At the top of a turning pipette stand, a hand-tightened cap clamps the upper disc, serves as a handle for twisting the head and hides a retaining nut. Its seat on the disc is the datum, a flat ring from 30.4 to 34 mm across; through it an M30 x 2 male thread rises 8.5 mm, and inside that stands the nut, with a 26 mm rim up to 11.3 mm and a 25 mm grip up to 20.3 mm, which must not touch the cap because it stays still while the cap turns. Starting the loaded head takes 42 N mm and must not unscrew the cap, someone may snatch the stand up by it with 50 N, and a flat round label 29.5 mm across goes on top; 20,000 a year.

A plain screw cap does all three jobs. It is 34 mm across to match its seat and 26.5 mm high, which gives fingers enough to hold.

The M30 thread runs 11.5 mm up from the rim, so the cap bottoms on the disc and never on the neck. Above it the bore is 27.6 mm, about 1.2 mm clear of the nut's grip all round, and the ceiling clears the nut by about 3 mm.

It is ABS, injection moulded on a core that unscrews. A smooth round outside would give the mould nothing to hold, and the cap would turn with the core. So twelve flutes run down its side, 2 mm wide and 0.5 mm deep, and the core unscrews before the mould opens, while the cavity still grips them. They run from 13 mm above the rim out through the top edge, which lets the cavity draw off; they leave 2.6 mm of wall to the bore and 2 mm to the thread, and don't reach the flat under the label. The sprue lands in the middle of the top, in a 0.6 mm deep dimple, so its clipped stub stays below the label. A pad inside keeps the wall thick there. The top is flat for 30.5 mm.

Friction at the rim and thread should need about 400 N mm to loosen when finger-tight, roughly ten times the starting torque. That is an estimate to be tested.

The part in OpenSCAD (millimetres):

```openscad
// Knob. A screw cap on the rotor's neck: it clamps the disc, turns with it and covers the spindle nut.

$fn = 96;

WALL = 2.5;
INSIDE_ROUND = 0.8;
EDGE_BREAK = 0.4;
DRAFT = 0.5;  // long walls, ribs and bores
HEIGHT = 310;
NECK_D = 30;
DISC_H = 17;
DISC_Z = 260;
COLLAR_H = 5;
SEAT_H = 1.5;
KNOB_D = 34;
KNOB_ROUND = 1.5;
KNOB_THREAD_H = 11.5;
KNOB_BORE = 27.6;
DIMPLE_D = 6;  // sinks the gate's scar under the badge
DIMPLE_H = 0.6;
FLUTES = 12;  // the mould holds the knob by them while the core unscrews
FLUTE_D = 2.5;
FLUTE_DEPTH = 0.5;
FLUTE_Z = KNOB_THREAD_H + 1.5;  // keeps the wall beside the thread
KNOB_Z = DISC_Z + DISC_H + COLLAR_H + SEAT_H;
KNOB_H = HEIGHT - KNOB_Z;
eps = 0.01;

function lean(height, angle = DRAFT) = height * tan(angle);

// A round of diameter d at z0 that narrows upward to z1; a negative angle widens it.
module drafted(d, z0, z1, angle = DRAFT) {
    translate([0, 0, z0])
        cylinder(h = z1 - z0, r1 = d / 2, r2 = d / 2 - lean(z1 - z0, angle));
}

// A drafted round whose top edge has a fillet of radius r.
module drafted_round(d, z0, z1, r) {
    h = z1 - z0;
    translate([0, 0, z0])
        rotate_extrude()
            hull() {
                polygon([[0, 0], [d / 2, 0], [0, h]]);
                translate([d / 2 - lean(h - r) - r / cos(DRAFT), h - r])
                    circle(r);
            }
}

difference() {
    union() {
        difference() {
            drafted_round(KNOB_D, 0, KNOB_H, KNOB_ROUND);
            translate([0, 0, -eps])
                cylinder(h = KNOB_THREAD_H + eps, d = NECK_D);
            drafted_round(KNOB_BORE + 2 * lean(eps), KNOB_THREAD_H - eps, KNOB_H - WALL, INSIDE_ROUND);
            drafted(NECK_D + 2 * (EDGE_BREAK + eps), -eps, EDGE_BREAK + eps, 45);
        }
        drafted(DIMPLE_D + WALL, KNOB_H - WALL - DIMPLE_H, KNOB_H - WALL + eps, -45);
    }
    drafted(DIMPLE_D, KNOB_H - DIMPLE_H, KNOB_H + eps, -45);
    for (n = [1 : FLUTES])  // they widen upward, so that the cavity draws off
        rotate(n * 360 / FLUTES)
            translate([KNOB_D / 2 - lean(FLUTE_Z) + FLUTE_D / 2 - FLUTE_DEPTH, 0, 0])
                drafted(FLUTE_D, FLUTE_Z, KNOB_H + eps, -DRAFT);
}
```
